- Steadies the lower end of a ring heater that hangs from a ceiling 221 mm higher up.
- Datum: the floor, straight below the ring's lowest point.
- There the 8 mm heater tube runs left to right, its centre 21.4 mm above the floor when cold.
- Hot, the sheath reaches 550 °C and the ring grows downward; it must be free to do so, yet must not swing to front or back.
- Floor: 0.6 mm steel with a screw hole 7 mm to the right of the datum. An ST3.5 screw comes up from below into a U nut, which grips the stay's edge, needs its hole 7 mm from that edge and puts 0.5 mm under the stay.
- Moving air. No load but the ring's own sway.
- 30,000 a year.

The ring grows by about 221 mm × 17e-6 × 530 K = 2 mm, so a clamp would strain it. An open fork leaves it free: the slot is 8.6 mm wide, 0.3 mm of play on each side of the tube, and its round bottom lies 3.3 mm under the cold tube. Hot, 1.3 mm is left. The prongs end 3 mm above the tube's centre, so it cannot climb out sideways.

The stay is an L in 0.5 mm stainless 430, which stands the sheath's heat where plastic would not. The upright is 15 mm wide and 23.9 mm high. The foot reaches 14 mm to the right, with a 4.5 mm hole halfway, which gives the U nut its 7 mm to the edge.

A progressive die cuts and folds it in strip, and tumbling takes off the burrs.

The part in FreeCAD (millimetres):

```python
"""Heater stay. Its origin is on its underside, 0.5 above the datum on the floor; +X points to the front and +Y to the right."""

import FreeCAD as App
import Part
from FreeCAD import Vector

FOOT_H = 20
T, THIN, BEND_R = 0.6, 0.5, 0.6  # cabinet sheet, sheet inside the chamber, inside radius
FLANGE = 14
CLIP_T = 0.5
FLOOR = FOOT_H + 2 * T
CEILING = 264
ROOM_Z = (CEILING + FLOOR) / 2
HEATER_R = 100
HEATER_D = 8
STAY_W, STAY_SLOT, STAY_SEAT = 15, HEATER_D + 0.6, ROOM_Z - HEATER_R - FLOOR - CLIP_T - 3  # the hot ring grows 2 down the slot
STAY_H = STAY_SEAT + 6
CLEAR = 4.5
THROAT = 7
STAY_SCREW_Y = FLANGE - THROAT


def nearest_edge(shape, point):
    return min(shape.Edges, key=lambda e: e.CenterOfMass.distanceToPoint(point))


profile = [
    (-THIN / 2, 0),
    (FLANGE, 0),
    (FLANGE, THIN),
    (THIN / 2, THIN),
    (THIN / 2, STAY_H),
    (-THIN / 2, STAY_H),
]
points = [Vector(-STAY_W / 2, y, z) for y, z in profile]
stay = Part.Face(Part.makePolygon(points + points[:1])).extrude(Vector(STAY_W, 0, 0))
stay = stay.makeFillet(BEND_R + THIN, [nearest_edge(stay, Vector(0, -THIN / 2, 0))])
stay = stay.makeFillet(BEND_R, [nearest_edge(stay, Vector(0, THIN / 2, THIN))])

r = STAY_SLOT / 2
left = Vector(-r, -T, STAY_SEAT)
bottom = Vector(0, -T, STAY_SEAT - r)
right = Vector(r, -T, STAY_SEAT)
top_right = Vector(r, -T, STAY_H + T)
top_left = Vector(-r, -T, STAY_H + T)
slot_wire = Part.Wire([
    Part.Arc(left, bottom, right).toShape(),
    Part.LineSegment(right, top_right).toShape(),
    Part.LineSegment(top_right, top_left).toShape(),
    Part.LineSegment(top_left, left).toShape(),
])
slot = Part.Face(slot_wire).extrude(Vector(0, 2 * T, 0))
screw_hole = Part.makeCylinder(CLEAR / 2, THIN, Vector(0, STAY_SCREW_Y, 0))

result = stay.cut(slot).cut(screw_hole)
Part.show(result)
```
